A heavy round radiation shield lies in an X-ray head and stands on two upright plates, one at each end. Both are to be the same; eight a year.

Datum is the shield's axis. Each end of the shield is 250 mm across, with a spigot of 195.4 mm that is 20 mm long, and four M12 threads on a 224 mm circle at 45 degrees. Four M12 tie rods, at the corners of a 200 mm square, run from plate to plate outside the shield. The head's base lies 143 mm below the axis and is 12 mm thick. From below it offers two M10 screws, 65 mm either side of the axis, and one 8 x 24 mm dowel under it.

Shield and contents weigh about 240 kg. The head tilts until it points straight down. The closed shield is lifted in by crane.

The plate must set the beam's height and direction, and carry 240 kg at any tilt. I use 20 mm S235 plate. It matches the spigot's length and leaves room for M10 threads in its edges.

The outline is laser cut: 250 mm wide, with a square foot that is left 2 mm long, as `bulkhead_outline(2)` draws it. The foot is then milled square, 143 mm below the bore's centre, because a cut edge is not true enough to set the beam. The 196 mm bore takes the spigot with 0.6 mm of play, so the shield hangs on metal, not on its screws.

Eight 13.5 mm holes serve the shield's screws and the tie rods. The upper corners are rounded to 25 mm about the rods' centres, which leaves 18 mm of metal between each rod's hole and the edge.

The foot has two blind M10 threads and a reamed dowel hole, 15 mm deep, so the dowel does not bottom. The model shows this hole, but it is drilled and reamed only once the beam is aligned, from below, through base and plate together. Two M8 threads in the top edge, 16 mm deep, take eye bolts for the crane. The collar of an M10 eye bolt is 25 mm across and would overhang the 20 mm edge by 2.5 mm on each side. That of an M8 is 20 mm across and just seats, so the edge is deburred there but not chamfered. With both plates the shield weighs about 251 kg; even if only two eyes carry, each has 126 kg. An M8 eye may take 140 kg straight up, but only about 100 kg at 45 degrees. The shield is therefore lifted from a spreader frame with four upright legs, never by slings that meet in one hook.

The model, in build123d:

```python
"""Shield bulkhead. Its foot is milled square, and is dowelled to the base once the beam is aligned."""

import math
from typing import NamedTuple
from build123d import *

TRAY_T = 12
TRAY_Z = -208
BASE_T = 12
FOOT_T = 20
PORT_Z = -21
SHIELD_D = 250
SHIELD_SPIGOT_D = 196
SHIELD_PCD = 224
BULKHEAD_T = 20
BULKHEAD_R = 25
BULKHEAD_SCREW_X = 65
TIE_ROD_SQUARE = 200
DOWEL = (8, 24)
FOOT_Z = TRAY_Z + TRAY_T
BASE_TOP = FOOT_Z + FOOT_T + BASE_T
Y = Vector(0, 1, 0)
Z = Vector(0, 0, 1)
ON_BASE = (Align.CENTER, Align.CENTER, Align.MIN)
PITCH = {3: 0.5, 4: 0.7, 5: 0.8, 6: 1, 8: 1.25, 10: 1.5, 12: 1.75, 14: 2, 16: 2}
CLEAR = {3: 3.4, 4: 4.5, 5: 5.5, 6: 6.6, 8: 9, 10: 11, 12: 13.5, 14: 15.5, 16: 17.5}


class Bore(NamedTuple):
    """A drilled hole: its mouth, the way in, size and depth. With a pitch it is tapped so deep."""

    at: Vector
    way: Vector
    d: float
    deep: float
    pitch: float = 0
    blind: bool = False

    @property
    def core(self):
        return round((self.d - self.pitch) * 10 + 0.01) / 10

    @property
    def drill_depth(self):
        return self.deep + math.ceil(3 * self.pitch) * self.blind


def tapped(spots, way, size, deep, blind=False, pitch=None):
    return [Bore(Vector(spot), way, size, deep, pitch or PITCH[size], blind) for spot in spots]


def drilled(spots, way, size, deep):
    return [Bore(Vector(spot), way, size, deep) for spot in spots]


def corners(length, width, z=0, about=(0, 0)):
    return [(about[0] + i * length / 2, about[1] + j * width / 2, z) for i in (-1, 1) for j in (-1, 1)]


def polar(radius, angle, z=0, about=(0, 0)):
    return (about[0] + radius * math.cos(math.radians(angle)), about[1] + radius * math.sin(math.radians(angle)), z)


def bolt_circle(diameter, count, z=0, start=0, about=(0, 0)):
    return [polar(diameter / 2, start + k * 360 / count, z, about) for k in range(count)]


BULKHEAD_FOOT_HOLES = tapped([(i * BULKHEAD_SCREW_X, BASE_TOP - PORT_Z, BULKHEAD_T / 2) for i in (-1, 1)], Y, 10, 20, True)
BULKHEAD_EYE_HOLES = tapped([(i * BULKHEAD_SCREW_X, SHIELD_D / 2, BULKHEAD_T / 2) for i in (-1, 1)], -Y, 8, 16, True)  # for eye bolts, to lift the shield straight up; an M8 collar just seats on the edge
BULKHEAD_DOWEL_HOLE = [Bore(Vector(0, BASE_TOP - PORT_Z, BULKHEAD_T / 2), Y, DOWEL[0], DOWEL[1] - BASE_T + 3, blind=True)]
TIE_RODS_AT = corners(TIE_ROD_SQUARE, TIE_ROD_SQUARE, BULKHEAD_T)
BULKHEAD_HOLES = drilled(bolt_circle(SHIELD_PCD, 4, BULKHEAD_T, 45) + TIE_RODS_AT, -Z, CLEAR[12], BULKHEAD_T)


def cut_holes(holes):
    for hole in holes:
        with Locations(Plane(hole.at, z_dir=hole.way)):
            Cylinder(hole.d / 2, hole.deep, align=ON_BASE, mode=Mode.SUBTRACT)
            if hole.blind:
                Cylinder(hole.core / 2, hole.drill_depth, align=ON_BASE, mode=Mode.SUBTRACT)
                with Locations((0, 0, hole.drill_depth)):
                    Cone(hole.core / 2, 0, 0.3 * hole.core, align=ON_BASE, mode=Mode.SUBTRACT)


def bulkhead_outline(allowance=0):
    with BuildSketch() as outline:
        RectangleRounded(SHIELD_D, SHIELD_D, BULKHEAD_R)
        Rectangle(SHIELD_D, PORT_Z - BASE_TOP + allowance, align=(Align.CENTER, Align.MAX))
        Circle(SHIELD_SPIGOT_D / 2, mode=Mode.SUBTRACT)
    return outline.sketch


with BuildPart() as bulkhead:
    extrude(bulkhead_outline(), amount=BULKHEAD_T)
    cut_holes(BULKHEAD_HOLES + BULKHEAD_FOOT_HOLES + BULKHEAD_EYE_HOLES + BULKHEAD_DOWEL_HOLE)

result = bulkhead.part
```
